Upright crankshaft of an orbital mixer, 1,800 rpm. Heights in mm from the upper bearing's top face.
- Two bearings, 10 bore, 8 wide, inner rings 15.1 outside: 0 to −8 and −18 to −26. Preload springs below them, 1.6 high.
- Below the springs: a balance weight 8 thick, bore 8.2 with a flat 3.4 from the axis, or a pulley hub 9.5 thick, bore 8, with a set screw; each clamped by an M4 end screw. The weight pulls with 158 N.
- Above: a second weight, 8 thick, pull 231 N, seated at 3.5, bore 16.2 with a flat 7.4 from the axis, held by a set screw.
- Crank bearing, 8 bore, 11 wide, inner ring 12.5 outside: seated at 13, 1.5 off the axis toward the flats, clamped by an M4 screw.
- Side load on the crank bearing: 112 N at worst.
- Need: 3,000 a year; throws must agree.

One piece, turned in stainless 303, keeps the throw in the metal rather than in a joint. The pin is cut in offset jaws, so every shaft gets the same 1.5 mm.

- The journal is 9.98 mm, so the inner rings slide on. The 13 mm step above it touches the inner ring only, as does the 11 mm step under the crank bearing.
- A 20 mm rim seats the upper weight, and a 16 mm collar with a flat keys it.
- The crank pin is 10.3 mm long and the lower stub 7.3 mm. Both end 0.7 mm or more short of what they carry, so the end screws clamp the part and not the shaft.
- The crank load acts 22.5 mm above the middle of the upper bearing: 112 × 22.5 = 2,520 N mm, or 26 MPa in the journal. The upper weight alone, 231 N at 11.5 mm, gives 27 MPa. Both are low for this steel.

CAD program (build123d, mm):

```python
"""Eccentric."""

from build123d import *

BLOCK_TOP = 160.5
BLOCK_H = 34
PLATE = (140, 92, 10)
PELTIER = (40, 40, 4)
SINK = (116, 116, 6)
POST_H = 30
PLATE_TOP = BLOCK_TOP - BLOCK_H
PLATE_Z = PLATE_TOP - PLATE[2]
SINK_TOP = PLATE_Z - PELTIER[2]
THROW = 1.5
BORE = 10
RACE_W = 8
SPACER_H = 8.8
CLIP_T = 1.2
CLIP_Z = RACE_W + SPACER_H
SLIP = 0.02
SPRING_H = 0.8
PIN_BORE = 8
PIN_RACE_W = 11
PIN_SEAT_DEPTH = 9
PLATFORM = (120, 116, 12)
STEP_D, STEP_H, RIM_D, RIM_H, COLLAR_D, COLLAR_H, FLAT, PIN_STEP_D = 13, 1, 20, 2.5, 16, 8.5, 7.3, 11
WEIGHT_T, STUB_D, STUB_FLAT, NIP = 8, 8, 3.3, 0.7  # shafts end short by NIP, so that their screws clamp what they carry
SEAT_DEPTH = CLIP_Z + CLIP_T + RACE_W
JOURNAL, STUB, CRANK_PIN = SEAT_DEPTH + 2 * SPRING_H, WEIGHT_T - NIP, PIN_RACE_W - NIP
PLATFORM_Z = SINK_TOP - SINK[2] - POST_H - PLATFORM[2]
PIN_Z = PLATFORM_Z + PIN_SEAT_DEPTH - PIN_RACE_W
WEIGHT_Z = PIN_Z - STEP_H - COLLAR_H
SHAFT_Z = WEIGHT_Z - RIM_H - STEP_H


def prism(size, radius, z, height, taper=0, at=((0, 0),), mode=Mode.ADD):
    """A rounded rectangle, or a circle of that diameter, extruded from z at each place; with taper it narrows on its way."""
    with BuildPart() as one:
        with BuildSketch():
            RectangleRounded(*size[:2], radius) if radius else Circle(size / 2)
        extrude(amount=abs(height))
        if taper:
            draft(one.faces().filter_by(Axis.Z, reverse=True), Plane.XY, taper)
    add([Pos(x, y, z) * Rot(X=180 * (height < 0)) * one.part for x, y in at], mode=mode)


def holes(d, z, depth, at=((0, 0),)):
    prism(d, 0, z, depth, at=at, mode=Mode.SUBTRACT)


stub = STUB

rim, top, end = WEIGHT_Z - SHAFT_Z, PIN_Z - SHAFT_Z, -JOURNAL - stub
with BuildPart() as shaft:
    prism(BORE - SLIP, 0, 0, -JOURNAL)
    if stub:
        prism(STUB_D - SLIP, 0, -JOURNAL, -stub)
    prism(STEP_D, 0, 0, STEP_H)
    prism(RIM_D, 0, STEP_H, RIM_H)
    prism(COLLAR_D, 0, rim, COLLAR_H)
    prism(PIN_STEP_D, 0, top, -STEP_H, at=[(0, THROW)])
    prism(PIN_BORE - SLIP, 0, top, CRANK_PIN, at=[(0, THROW)])
    levels = shaft.edges().group_by(Axis.Z)
    chamfer(levels[0] + levels[-1], 0.3)
    for y, z, height in ((FLAT, rim, COLLAR_H), (STUB_FLAT, end, stub)):
        if height:
            with Locations((0, y, z)):
                Box(COLLAR_D, 2, height, align=(Align.CENTER, Align.MIN, Align.MIN), mode=Mode.SUBTRACT)
    holes(4, end, 10)
    holes(4, top + CRANK_PIN, -10, [(0, THROW)])

result = shaft.part
```
